An axial fan blows forward against a back plate, which turns the air outward. The air still swirls, so one side of the machine would throw high and the other low. Design a vane that cuts the swirl at the sides.

Datum: the fan's axis and the back plate's face on the air side. A steel flange stands parallel to it, 104 mm away, with a round opening of 304 mm radius for the air. Both steel plates reach 350 mm sideways from the axis.

Two vanes go on each side, 10 degrees above and below the horizontal. Spray nozzles sit at 328 mm radius, 10 degrees to either side of each vane.

The air leaves at about 25 m/s. The vanes also help to hold the flange, with about 60 N each in bumps. It's wet with spray chemicals. 1,200 a year.

Swirl is motion round the axis, so a flat plate standing radially across the gap blocks it. No fold is needed.

The vane fills the 104 mm between back plate and flange and is welded to both. At the flange it starts at 310 mm radius, 6 mm outside the opening. At the back plate it starts at 255 mm, because there the air has already begun to turn outward. The slanted inner edge joins these two points. The outer edge, at 340 mm, stays inside the plates' rims.

The air's pressure at 25 m/s is about 375 Pa. On 0.006 m² that is some 2 N, for which 1.5 mm sheet would be ample. The vane is of DC01, which welds well. The welded edges are 85 and 30 mm long, plenty for 60 N.

The bumps set the sheet's thickness, for they push up and down, almost square to the vane. Both edges hold it, and the wider one takes more of the bending. That leaves about 60 N × 43 mm = 2,600 N mm at the 30 mm edge. In 1.5 mm sheet this would be 230 MPa, and DC01 may yield at 140 MPa. So the sheet is 3 mm thick, which brings this below 60 MPa. The blank is laser-cut and coated together with the housing.

CAD program (FreeCAD, mm):

```python
"""Air vane."""

import FreeCAD as App
import Part
from FreeCAD import Vector

VANE_T = 3  # bumps would bend 1.5 mm sheet for good
IMPELLER_R = 300
TIP_GAP = 4
DRUM_R = IMPELLER_R + TIP_GAP
OUTLET_GAP = 104
VANE_R0 = 255
VANE_R1 = 340

corners = [(VANE_R0, 0), (VANE_R1, 0), (VANE_R1, OUTLET_GAP), (DRUM_R + 6, OUTLET_GAP)]
points = [Vector(x, y, -VANE_T / 2) for x, y in corners]
profile = Part.Face(Part.makePolygon(points + points[:1]))

result = profile.extrude(Vector(0, 0, VANE_T))
Part.show(result)
```
